Four fingers squeeze this lever with 200 N, at times 300 N, to drive a caulking gun, and it turns that into about five times as much on a stack of plates. It swings 49° on a 5.9 mm steel pin through a frame boss 13.2 mm wide and 12 mm across; a second such pin, 16 mm from the first on the side away from the fingers, pushes the plates, whose tails are 12 mm wide, and each pin steps down to 4.5 mm at one end, which is upset after fitting and must not draw the sides together. The fingers need room out to about 120 mm from the pivot, the 6 mm front edge of the handle has to lie inside the lever when it is shut, and 100,000 a year go to outdoor sites.

The pivot carries up to 1.8 kN, since fingers and plates push the same way. Two cheeks, 3.9 mm thick at the pins, straddle boss and plates with 14.2 mm between them there. Bearing pressure stays below 50 MPa, which cast aluminium takes, so the trigger is die cast in A380 and powder coated.

One slide leaving rearward forms the gap between the cheeks and the hollow of the lever. That keeps the wall thin and gives the handle's edge its room at the end of the squeeze.

Both pin holes are drilled in line with a step drill: 6 mm through the near cheek and into the far one, then a cone down to 4.6 mm. The pin's shoulder seats on that cone, so upsetting its end cannot pinch the cheeks.

The lever reaches 132 mm from the pivot, with a finger hollow near its tip. Outer edges are rounded to 1.5 mm for the hand.

The part in CadQuery (millimetres):

```python
"""Trigger."""

from math import atan2, cos, hypot, radians, tan
import cadquery as cq

DRAFT = 2
PIN_PITCH = 16
HEAD_HALF, LEVER_HALF, HEAD_END, LEVER_START, TRIGGER_EDGE = 11, 9.5, 21, 29, 1.5
HOLLOW_HALF, HOLLOW_FILLET = 7.1, 0.6
RIVET_HOLE = 6
RIVET_TAIL_HOLE = 4.6
RIVET_STEP = 8
DRILL_POINT = 118
TRIGGER = [(-26.3, 11, 10), (-4, 11.2, 40), (14, 19.5, 40), (26.8, 30, 3), (31.5, 30, 2.5), (38.5, 19.3, 6), (72, 17.6, 110),
           (114.5, 2.6, 25), (130.5, 10, 1.9), (132.5, 6.3, 1.9), (117, -7.2, 24), (72, 2.3, 150), (27, 1.8, 110),
           (-10, -10.7, 20), (-26.3, -10.5, 10)]
HOLLOW = [(-32, -15, 0), (-32, 36, 0), (12.2, 36, 0), (12.2, 13.8, 1), (29, 27.3, 2), (37, 16.3, 8), (71.5, 14.6, 107),
          (114, -0.3, 28), (138, 6, 0), (138, -15, 0)]


def unit(x, y):
    length = hypot(x, y)
    return x / length, y / length


def outline(corners, plane="XZ", offset=0.0, inset=0.0):
    """A closed outline of (x, y, radius) corners; the inset is for clockwise outlines with all corners rounded."""
    sketch = cq.Workplane(plane).workplane(offset=offset)
    for i, (x, y, r) in enumerate(corners):
        before, after = corners[i - 1], corners[(i + 1) % len(corners)]
        ux, uy = unit(x - before[0], y - before[1])
        vx, vy = unit(after[0] - x, after[1] - y)
        half_turn = abs(atan2(ux * vy - uy * vx, ux * vx + uy * vy)) / 2
        t = r * tan(half_turn)
        start = (x - ux * t + uy * inset, y - uy * t - ux * inset)
        sketch = sketch.lineTo(*start) if i else sketch.moveTo(*start)
        if r:
            tx, ty = unit(ux + vx, uy + vy)
            cx, cy = unit(vx - ux, vy - uy)
            sagitta = r / cos(half_turn) - r
            middle = (x + cx * sagitta + ty * inset, y + cy * sagitta - tx * inset)
            end = (x + vx * t + vy * inset, y + vy * t - vx * inset)
            sketch = sketch.threePointArc(middle, end)
    return sketch.close()


def both_sides(half):
    """A whole outline from the corners on one side of X."""
    return half + [(x, -y, r) for x, y, r in reversed(half)]


def slab(corners, half):
    """An outline drawn from the parting plane to both sides, with draft."""
    sections = [outline(corners, "XZ", y, abs(y) * tan(radians(DRAFT))).val() for y in (-half, 0, half)]
    return cq.Workplane(obj=cq.Solid.makeLoft(sections, True))


def trigger_hollow():
    """The room between the cheeks and in the lever, drafted for a slide that leaves toward -Z."""
    wedge = [(z, HOLLOW_HALF - z * tan(radians(DRAFT)), 0) for z in (-20, 40)]
    hollow = (
        outline(HOLLOW)
        .extrude(HEAD_HALF, both=True)
        .intersect(outline(both_sides(wedge), "ZY").extrude(150, both=True))
    )

    def is_floor(e):
        c = e.Center()
        return abs(c.y) > 1 and 10 < c.x < 137 and -5 < c.z < 30

    return hollow.edges().filter(is_floor).fillet(HOLLOW_FILLET)


def make_trigger_casting():
    plan = [(-40, HEAD_HALF, 0), (HEAD_END, HEAD_HALF, 5), (LEVER_START, LEVER_HALF, 5), (140, LEVER_HALF, 0)]
    return (
        slab(TRIGGER, HEAD_HALF + 1)
        .intersect(outline(both_sides(plan), "XY").extrude(40, both=True))
        .edges()
        .filter(lambda e: abs(e.Center().y) > LEVER_HALF - 0.1 and e.BoundingBox().xlen > 0.01)
        .fillet(TRIGGER_EDGE)
        .cut(trigger_hollow())
    )


def step_depth(d):
    """How far from the middle plane the cone in the far cheek has narrowed to d."""
    return RIVET_STEP + (RIVET_HOLE - d) / 2 / tan(radians(DRILL_POINT / 2))


step_hole = [(RIVET_HOLE, -HEAD_HALF), (RIVET_HOLE, RIVET_STEP), (RIVET_TAIL_HOLE, step_depth(RIVET_TAIL_HOLE)), (RIVET_TAIL_HOLE, HEAD_HALF)]
trigger = make_trigger_casting()
for x in (0, -PIN_PITCH):
    trigger = trigger.cut(
        cq.Workplane("XY", origin=(x, 0, 0))
        .polyline([(0, -HEAD_HALF), *[(d / 2, y) for d, y in step_hole], (0, HEAD_HALF)])
        .close()
        .revolve(360, (0, 0, 0), (0, 1, 0))
    )

result = trigger
```
